This part joins a slide's ball nut to two rail guide blocks and to the tray deck above; positions count from the screw's axis and the part's mid-length. The nut's body is 28 mm across and 37 mm long, with four M5 screws on a 38 mm circle; the guide blocks, 42 x 32 mm with M3 threads at 20 x 25 mm, are centred 24 mm either way along and 69.5 mm behind, tops 14 mm below the axis; the deck lies 39 mm above, on M4 screws 10 mm either way and 28 mm behind, and on two spacers with M4 screws 38 mm either way and 69.5 mm behind. A sensor flag with two M3 screws 20 mm apart sits 25 mm in front and 11 mm up, a fixed cover 34.5 mm above has a slot from 18 to 38.5 mm behind, the servo pushes up to 2π x 1.9 x 0.9 / 0.010 = 1,074 N, and 40 are made yearly.

Nut, guides and deck must keep their places relative to each other, so I mill the saddle from one block of 6061-T6, without joints that could shift, and anodise it.

The nut sits in a block 40 mm long and 40 mm high, with 6 mm of metal above and below the 28 mm bore. A wing of 90 x 32 x 8 mm covers both guide blocks. A bridge 40 mm wide and 8 mm thick joins the two.

The screw pushes to one side of the rail, so the bridge bends in its own plane. Even if the guides took the whole thrust, its narrowest section, 45 mm from the axis, would see 1,074 x 45 / (8 x 40² / 6) = 23 MPa, low for this alloy. Radii of 8.5 mm ease the corners into the wing and suit the cutter.

Only a riser of 30 x 12 mm goes up through the cover's slot, with at least 4 mm free in front and behind. Its top takes the deck's two M4 screws.

The model, in OpenSCAD:

```openscad
// Tray saddle. z = 0 is the underside of the slide's base, 40 mm below the screw's axis;
// x runs along the screw from the part's mid-length, and y is negative behind the axis.

$fn = 96;
eps = 0.01;

CLEAR_M3 = 3.4;
BASE_T = 10;
PAD_T = 5;
SUPPORT_AXIS = 25;
SCREW_Z = BASE_T + PAD_T + SUPPORT_AXIS;
NUT_D = 28;
NUT_CIRCLE = 38;
NUT_BLOCK = 40;
NUT_BLOCK_Y = -25;
NUT_BLOCK_TOP = SCREW_Z + NUT_BLOCK / 2;
GUIDE_W = 32;
GUIDE_T = 16;
GUIDE_TOP = BASE_T + GUIDE_T;
GUIDE_SCREWS = [for (x = [-10, 10], y = [-12.5, 12.5]) [x, y]];
FLAG_SEAT = 8;
FLAG_SCREWS = [[-10, 36], [10, 36]];
TRAY_RAIL_Y = -69.5;
TRAY_GUIDES = [-24, 24];
TRAY_STRIP_AT = [33, 15];
WING_L = 90;
WING_T = 8;
WING_FILLET = 8.5;
PILLARS = [-38, 38];
PILLAR_W = 12;
RISER_Y = -28;
RISER_L = 30;
RISER_SCREWS = [-10, 10];
DECK_Z = 79;

wing = GUIDE_TOP + WING_T;
side = TRAY_STRIP_AT[0] - FLAG_SEAT;

// A box centred on x, between two values on y and z.
module block(l, y0, y1, z0, z1) {
    translate([-l / 2, y0, z0])
        cube([l, y1 - y0, z1 - z0]);
}

// A hole down from the origin.
module drill(d, depth) {
    translate([0, 0, -depth])
        cylinder(d = d, h = depth + eps);
}

module wing_profile() {
    // rounds the inner corners only
    offset(r = -WING_FILLET) offset(delta = WING_FILLET) {
        translate([-WING_L / 2, TRAY_RAIL_Y - GUIDE_W / 2])
            square([WING_L, GUIDE_W]);
        translate([-NUT_BLOCK / 2, TRAY_RAIL_Y])
            square([NUT_BLOCK, NUT_BLOCK_Y + 1 - TRAY_RAIL_Y]);
    }
}

module body() {
    translate([0, 0, GUIDE_TOP])
        linear_extrude(WING_T)
            wing_profile();
    block(NUT_BLOCK, RISER_Y - PILLAR_W / 2, NUT_BLOCK_Y + 1, GUIDE_TOP, NUT_BLOCK_TOP);
    // rises through the cover's front slot
    block(RISER_L, RISER_Y - PILLAR_W / 2, RISER_Y + PILLAR_W / 2, NUT_BLOCK_TOP - 1, DECK_Z);
    // the block round the ball nut, with the flag's seat on its side
    block(NUT_BLOCK, NUT_BLOCK_Y, side, NUT_BLOCK_TOP - NUT_BLOCK, NUT_BLOCK_TOP);
}

module nut_holes() {
    translate([-NUT_BLOCK / 2, 0, SCREW_Z])
        rotate([0, -90, 0]) {
            drill(NUT_D, NUT_BLOCK + eps);
            for (a = [45 : 90 : 315])
                rotate([0, 0, a])
                    translate([NUT_CIRCLE / 2, 0, 0])
                        drill(5, 14);
        }
    for (p = FLAG_SCREWS)
        translate([p[0], side, TRAY_STRIP_AT[1] + p[1]])
            rotate([-90, 0, 0])
                drill(3, 6);
}

difference() {
    body();
    nut_holes();
    for (at = TRAY_GUIDES, p = GUIDE_SCREWS)
        translate([at + p[0], TRAY_RAIL_Y + p[1], wing])
            drill(CLEAR_M3, WING_T + eps);
    for (x = PILLARS)
        translate([x, TRAY_RAIL_Y, wing])
            drill(4, WING_T + eps);
    for (x = RISER_SCREWS)
        translate([x, RISER_Y, DECK_Z])
            drill(4, 10);
}
```
